- Connects one end of an AAA cell to a wire in a toy's remote. One place meets the cell's plus pip; the other carries a soldered spring for the minus end. The same piece serves both.
- 1,000,000 a year.
- Datum: floor of the battery bay, on the cell's centre line; height counts toward the door.
- Slot: 8.1 wide, 0.45 thick, backed by the bay wall; door at height 10.6.
- Ribs at the slot's edges stand about 1.05 in front of the seated plate, 6.4 apart.
- Cell axis: height 5.3. Pip at least 0.8 high, at most 3.8 wide. A reversed cell's flat end must not connect.
- Spring: 6 outside, 5 inside, pressing 5 N.
- Floor: 1.1 thick, with an opening 2.4 x 1.4 for the wire's connection beyond it.
- Current 90 mA; it must take solder and not rust.

Steel strip of 0.3 mm is cheap, stamps well and is stiff enough, since the wall behind takes the 5 N. Nickel plating keeps off rust and takes solder.

The plate is 8 mm wide and 10.4 mm high, so it ends 0.2 mm short of the door. Small barbs on both edges stand out 0.1 mm and bite into the slot near the floor. They are ramped in the direction of entry, so the plate pushes in by hand and resists being pulled out.

An embossed stud sits on the cell's axis. At 0.6 mm high it stays about 0.45 mm behind the ribs: a 0.8 mm pip reaches it, a flat end doesn't. Its 4.9 mm foot also centres the spring's 5 mm bore, which is why one shape does for both ends.

A 2 mm tail runs 2.4 mm through the floor, with a 0.6 mm eye for the wire on the far side.

The model, in build123d:

```python
"""End contact. x runs from the plate's end at the door to the floor of the bay, so a height above the floor is CONTACT_H - x; y is 0 on the cell's centre line, and z runs from the bay wall toward the cell.
BAY_FLOOR and AAA_Z alone count from the seam of the remote's shells."""

import math
from build123d import *

UP = (Align.CENTER, Align.CENTER, Align.MIN)
AAA_D = 10.3
STRIP_T, CONTACT_W, CONTACT_H, CONTACT_GRIP, TOOTH, STUD_D, STUD_H = 0.3, 8, 10.4, 2.8, 0.1, 3.7, 0.6
TAIL_W, TAIL_L, TAIL_HOLE, TAIL_EYE = 2, 2.4, 0.6, 1.7
BAY_FLOOR = -3
AAA_Z = BAY_FLOOR - AAA_D / 2 - 0.15
STUD_AT = AAA_Z - BAY_FLOOR + CONTACT_H


def contact_tooth(y):
    """A barb on the edge at y, ramped toward the floor of the bay."""
    x = CONTACT_H - CONTACT_GRIP + 0.6
    return [(x, y), (x, y + math.copysign(TOOTH, y)), (x + 1.2, y)]


studs = [0]
tail = True

width = CONTACT_W + max(studs) - min(studs)
with BuildPart() as part:
    with BuildSketch():
        RectangleRounded(CONTACT_H, width, 0.5, align=(Align.MIN, Align.CENTER))
        if tail:
            with Locations((CONTACT_H, 0)):
                RectangleRounded(2 * TAIL_L, TAIL_W, 0.5)
            with Locations((CONTACT_H + TAIL_EYE, 0)):
                Circle(TAIL_HOLE / 2, mode=Mode.SUBTRACT)
        for side in (1, -1):
            Polygon(*contact_tooth(side * width / 2)[::-side], align=None)
    extrude(amount=STRIP_T)
    for z, mode in ((STRIP_T, Mode.ADD), (0, Mode.SUBTRACT)):
        with Locations(*[(STUD_AT, y, z) for y in studs]):
            Cone(STUD_D / 2 + STUD_H, STUD_D / 2, STUD_H, align=UP, mode=mode)

result = part.part
```
